A dollhouse cabinet needs its top board, which carries 5 N of dishes spread over it. Positions are from the centre line and the front face of the upright back panel. The back is 3 mm thick, has mortises for tenons 10 x 3 mm at 14 and 49.5 mm either side, and ends 61.5 mm out; the board's ends should close round it. Two 3 mm side panels, centred 39 mm out, reach 44 mm forward under the board. Each has a tongue on top, 30 mm long from the back and 1.3 mm high. Sides and back are already joined, so the board goes on from the front. Steel door pins of 1.2 mm are driven down through it and held fast, 35.4 mm out and 36 mm forward, with up to about 10 N sideways on each. The board may reach 77 mm out and 55 mm forward, wants a wavy rococo front, and may show no joint there. Yearly need: 200.

I cut the outline by laser from 3 mm birch plywood, with four tenons along the rear. The wavy front reaches 50.3 mm forward and covers the top edges of the sides. The ends run past the back's edges with 0.2 mm of play and finish flush with its rear face.

Because the board slides on from the front, the grooves for the tongues must be open to the rear. They are routed in the underside, 3.2 mm wide and 1.5 mm deep, which leaves half the thickness above them. They stop 31.2 mm forward, so nothing shows at the front edge.

The pin holes are drilled through at 1.1 mm, which holds a 1.2 mm pin tight. Being through holes, they let the pins be driven from above after painting and then painted over.

CAD program (CadQuery, mm):

```python
"""Counter."""

import cadquery as cq

T = 3                                   # birch plywood of the panels, drum-sanded to within 0.05 of this before it is cut
INNER_X = 37.5                          # inside of the sides
OUTER_X = INNER_X + T
SIDE_X = INNER_X + T / 2
TENON, PLAY = 10, 0.2
LEAD = 0.8                              # chamfered tips lead the tenons into the back
MID_TENONS = (-14, 14)                  # x, into the back
CORNER_TENON = 9                        # outward from the side, into the back
END_TENONS = (-OUTER_X - CORNER_TENON, OUTER_X + CORNER_TENON)
STUB_L, STUB_H = 30, 1.5                # tongue on each side, and the depth of its housing in the counter, open to the rear
STUB_R = 1.2                            # corners of the housing
EAR_X = 61.5                            # edge of the back where the counter's ends pass it
HINGE_GAP = 0.6
PIVOT_X, PIVOT_Y = INNER_X - HINGE_GAP - T / 2, -36
TIGHT_D = 1.1
COUNTER = [
    [(EAR_X + PLAY, 0)], [(EAR_X + PLAY, T)], [(68, T)], [(69.6, 0.5), (69.9, -4), (69, -9), (66.3, -16)], [(65.9, -19), (65, -21.5)],
    [(61, -22.5), (58, -25.5), (56, -31), (53.7, -38), (51, -43.3), (46.5, -46), (42, -46.2), (39, -44.7)],
    [(37, -46.7)], [(32, -45.8), (26, -45), (18, -46), (9, -49), (0, -50.3)]]


def strokes(pattern):
    return [[before[-1], *stroke] for before, stroke in zip(pattern, pattern[1:])]


def symmetric(pattern):
    """A pattern that ends on the centre line, continued by its mirror image."""
    *half, last = strokes(pattern)
    middle, *other = [[(-x, y) for x, y in stroke[::-1]] for stroke in (last, *half[::-1])]
    return [*pattern[:-1], last[1:] + middle[1:], *[stroke[1:] for stroke in other]]


def fret(pattern):
    """The outline of a pattern, closed by a line."""
    outline = cq.Workplane("XY").moveTo(*pattern[0][0])
    for stroke in pattern[1:]:
        if len(stroke) == 1:
            outline = outline.lineTo(*stroke[0])
        elif len(stroke) == 2:
            outline = outline.threePointArc(*stroke)
        else:
            outline = outline.spline(stroke, includeCurrent=True)
    return outline.close()


# Along +y from their shoulders, with chamfered tips
tenons = (
    cq.Workplane("XY")
    .pushPoints([(x, T / 2) for x in MID_TENONS + END_TENONS])
    .rect(TENON, T)
    .extrude(T)
    .edges("|Z and >Y")
    .chamfer(LEAD)
)

housings = (
    cq.Workplane("XY")
    .pushPoints([(-SIDE_X, 0), (SIDE_X, 0)])
    .rect(T + PLAY, 2 * (STUB_L + STUB_R))
    .extrude(STUB_H)
    .edges("|Z")
    .fillet(STUB_R)
)

pivots = (
    cq.Workplane("XY")
    .pushPoints([(-PIVOT_X, PIVOT_Y), (PIVOT_X, PIVOT_Y)])
    .circle(TIGHT_D / 2)
    .extrude(T)
)

result = fret(symmetric(COUNTER)).extrude(T).union(tenons).cut(housings).cut(pivots)
```
